A C45 steel shaft's 29.8 mm spigot passes through a 10 mm steel plate and stands 9 mm proud of its front face, with a 1.5 mm chamfer on its end. This part ties spigot and plate together on that side; a collar does the same behind. The shaft carries a pane of glass on a crane-hung lifter and puts up to 463 N m of bending into the plate. The part doesn't move, and it stays in view and in the weather. Make 300 a year.

The bending has to spread from a 30 mm spigot into thin plate, so I want a wide foot. A ring with a 58 mm foot has 182 mm of edge for its weld. If it took the whole 463 N m alone, a 4 mm throat would see about 44 MPa, and the collar behind takes a share. Such a fillet has legs of about 5.7 mm, so the foot's edge is 6 mm high. On an edge of 1 mm the throat would be about 0.7 mm and would see about 250 MPa.

From the top of that edge the ring tapers to 42 mm, which leaves room for the torch and sheds water. It is 9 mm high, level with the spigot's end. Over the top 5 mm its bore opens from 30 to 40 mm, and with the spigot's chamfer this makes a V about 6.6 mm wide and 5 mm deep for the second weld. That has room for a 4 mm throat, with 1 mm to spare for a root that doesn't fuse. Under the whole 463 N m, a 4 mm throat round the 30 mm spigot would see about 164 MPa, and a weld in S355 may take about 240 MPa. In a V only 1.5 mm deep it would see about 440 MPa. S355 welds readily and matches the plate. The spigot's C45 hardens and can crack beside a weld, so spigot and ring must be heated to about 200 °C before the second weld and left to cool slowly. The ring is turned from thick tube, which saves drilling out the middle.

The model, in build123d:

```python
"""Shaft boss."""

from build123d import *

SPIGOT_D, BOSS_FOOT_D, BOSS_D, BOSS_H = 30, 58, 42, 9
BOSS_EDGE, BOSS_BEVEL = 6, 5  # each takes a weld with a 4 mm throat: round the foot, and round the spigot


def half_section(outside, inside=None):
    """What a turned piece is revolved from."""
    inside = inside or [(0, outside[0][1]), (0, outside[-1][1])]
    with BuildSketch(Plane.XZ) as section:
        Polygon(*[(d / 2, z) for d, z in outside + inside[::-1]], align=None)
    return section.sketch


SHAFT_BOSS = ([(BOSS_FOOT_D, 0), (BOSS_FOOT_D, BOSS_EDGE), (BOSS_D, BOSS_H)],
              [(SPIGOT_D, 0), (SPIGOT_D, BOSS_H - BOSS_BEVEL), (SPIGOT_D + 2 * BOSS_BEVEL, BOSS_H)])

with BuildPart() as part:
    revolve(half_section(*SHAFT_BOSS))

result = part.part
```
